Make the roller that holds up the top run of a small rubber-like track. It turns on a fixed stub beside the body.

- Stub, measured from the plate that carries it: 7 mm in diameter up to 13.7, tapering to 5.2 at 14.6, and ending at 17.0.
- Retained by a washer of 7 mm diameter and 0.5 thick on the stub's end, under a screw head 5 wide and 2.2 high. Nothing may catch the track there.
- Track: two straps, which together span 0.6 to 18.6 from the plate. It moves at 0.18 m/s.
- Rear wheel: its teeth come within 7.9 of the roller's axis at the lowest setting.
- Load: 7 N, spread over the straps.
- Two in each machine, 100 a year, run dry.

The load is small and the speed low, so a plain PLA bore on the stub is enough, with 0.4 mm of clearance. The roller is printed upright on its inner end, which keeps both the bore and the running surface round.

It is 15 mm in diameter, which leaves 0.4 mm to the wheel's teeth at the lowest setting. At 19.6 mm long, starting 0.2 mm from the plate, it supports both straps over their full width.

Near the outer end the bore narrows to 5.6 mm in a web 2 mm thick. The stub's step lies on one side of this web and the washer on the other, each with 0.2 mm of play, so the roller can't wander. A cone leads into the web and needs no support in printing. Outside it, a recess 9.5 mm wide and 3 mm deep takes in washer and screw head, and the end stays clear of the track. The edges are chamfered.

The part in build123d (millimetres):

```python
"""Tensioner roller. Runs on the stub, between the mount's plate and a washer. z runs outward from the roller's inner end, which lies 0.2 from the plate."""

from build123d import *

RUN = 0.4
LEAD_IN = 0.4
ROLLER_D = 15
ROLLER_W = 19.6
ROLLER_RECESS, ROLLER_RECESS_D, ROLLER_WEB = 3, 9.5, 2
STUB_D, STUB_END = 7, 5.2

r, seat, web, cone = ROLLER_D / 2, (STUB_D + RUN) / 2, ROLLER_W - ROLLER_RECESS, (STUB_D - STUB_END) / 2
with BuildPart() as part:
    with BuildSketch(Plane.XZ):
        Polygon((seat + LEAD_IN, 0), (r - LEAD_IN, 0), (r, LEAD_IN), (r, ROLLER_W - 0.6), (r - 0.6, ROLLER_W), (ROLLER_RECESS_D / 2, ROLLER_W), (ROLLER_RECESS_D / 2, web),
                ((STUB_END + RUN) / 2, web), ((STUB_END + RUN) / 2, web - ROLLER_WEB), (seat, web - ROLLER_WEB - cone), (seat, LEAD_IN), align=None)
    revolve(axis=Axis.Z)

result = part.part
```
